In a snap switch, this piece joins two contacts and carries 10 A between them. It jumps 0.7 mm back and forth, up to 30 times a minute, so it should be light.

Datum: its own middle, y along the line between the contacts. The contacts are silver rivets with 1.5 mm shanks, at y = ±9.6, with heads 2.8 mm across on both faces. Two leaf springs, each 4 mm wide, hold it from inside: they push outward with about 3 N each on edges at y = ±7.3, and must be able to rock there. A rod 4.4 wide in y and 3 high passes through the middle and moves freely. The room around it is 25.5 long and 6.6 high. 200,000 a year.

A flat stamping does this: no bends, so both contacts stay in one plane. I take phosphor bronze, which conducts less well than copper but is hard enough for the edges on which the springs rock.

The plate is 25 x 6.1 x 0.6. A window 14.6 x 4.2 lets the rod through and gives the springs their edges at y = ±7.3, with 0.1 mm each side of a leaf. What remains beside the window is two strips 0.95 wide, together 1.14 mm2. Over 14.6 mm, at 0.11 ohm mm2/m, that is 1.4 milliohm, so 10 A makes 0.14 W. Wider strips would only add mass, and there is little height for them.

The ends keep their full width round the 1.5 rivet holes. These are pierced first and guide the strip through the die, so window and contacts stay in line. Corners are rounded 1.5, to run clear in the case.

The model, in FreeCAD:

```python
"""Bridge."""

import FreeCAD as App
import Part
from FreeCAD import Vector

CONTACT_Y = 9.6
RIVET_D = 1.5
BRIDGE_L, BRIDGE_W, BRIDGE_T, PIVOT_Y = 25, 6.1, 0.6, 7.3
LEAF_W = 4


def bridge_blank():
    blank = Part.makeBox(BRIDGE_W, BRIDGE_L, BRIDGE_T,
                         Vector(-BRIDGE_W / 2, -BRIDGE_L / 2, -BRIDGE_T / 2))
    corners = [e for e in blank.Edges if abs(e.CenterOfMass.z) < 1e-6]
    blank = blank.makeFillet(1.5, corners)

    window_w = LEAF_W + 0.2
    cutters = [Part.makeBox(window_w, 2 * PIVOT_Y, 2 * BRIDGE_T,
                            Vector(-window_w / 2, -PIVOT_Y, -BRIDGE_T))]
    for y in (-CONTACT_Y, CONTACT_Y):
        cutters.append(Part.makeCylinder(RIVET_D / 2, 2 * BRIDGE_T, Vector(0, y, -BRIDGE_T)))
    return blank.cut(cutters)


result = bridge_blank()
Part.show(result)
```
